- An ejector plate behind the moving platen of a die casting machine slides on four fixed pillars. This part guides it on one pillar.
- Pillar: 60 mm in diameter, ground and hard chromed. Bore in the plate: 75 mm, through its 60 mm thickness.
- Datum: the platen's back. At the end of the 180 mm stroke the plate's front face reaches it with no gap. Drawn back, the plate has 10 mm free behind it.
- From 3 to 28 mm off the platen's back, each pillar has two spanner flats.
- Load: plate and ejector pins weigh about 150 kg, so at worst 1.5 kN on one pillar. Castings that stick unevenly also try to tilt the plate.
- Speed 75 mm/s, at least 45 strokes an hour.
- Heat, dust and release agent; no oil line comes here.
- Yearly number: 120.

No oil line reaches this guide, so it needs a metal that runs on hard chrome with little grease. CuSn12 does, and it wears before the pillar. The weight alone gives only 1,500 / (60 x 60) = 0.4 N/mm².

Length matters more, because the plate tries to tilt. The bush uses the plate's whole 60 mm. At the end of the stroke 25 mm of it lie over the pillar's spanner flats, and 35 mm still run on the full round. A bush of 28 mm at the plate's front would have only 3 mm left there. It has no collar; in front, one would strike the platen.

It is turned from cast bronze tube to 75.1 mm outside, for a press fit in the 75 mm bore. Pressing closes the bore by about 0.1 mm. It is therefore turned to 60.2 mm and ends with about 0.1 mm of play. Chamfers of 1 mm outside start it in the plate.

CAD program (FreeCAD, mm):

```python
"""Bumper bush. Its origin is on the pillar's axis, at the ejector plate's back face; x points to the platen."""

import FreeCAD as App
import Part
from FreeCAD import Vector

RUN = 0.1  # play on the diameter of pins, pistons and rods
PRESS = 0.1  # oversize of a pressed bush; its bore is made larger by as much, and closes in
BUMPER_T = 60
PILLAR_D = 60
X = Vector(1, 0, 0)

edge = 1
hole = PILLAR_D + RUN + PRESS

# a turned piece with both ends chamfered
bush = Part.makeCylinder((PILLAR_D + 15 + PRESS) / 2, BUMPER_T, Vector(0, 0, 0), X)
bush = bush.makeChamfer(edge, [e for e in bush.Edges if isinstance(e.Curve, Part.Circle)])
bush = bush.cut(Part.makeCylinder(hole / 2, BUMPER_T + 2, Vector(-1, 0, 0), X))

result = bush
Part.show(result)
```
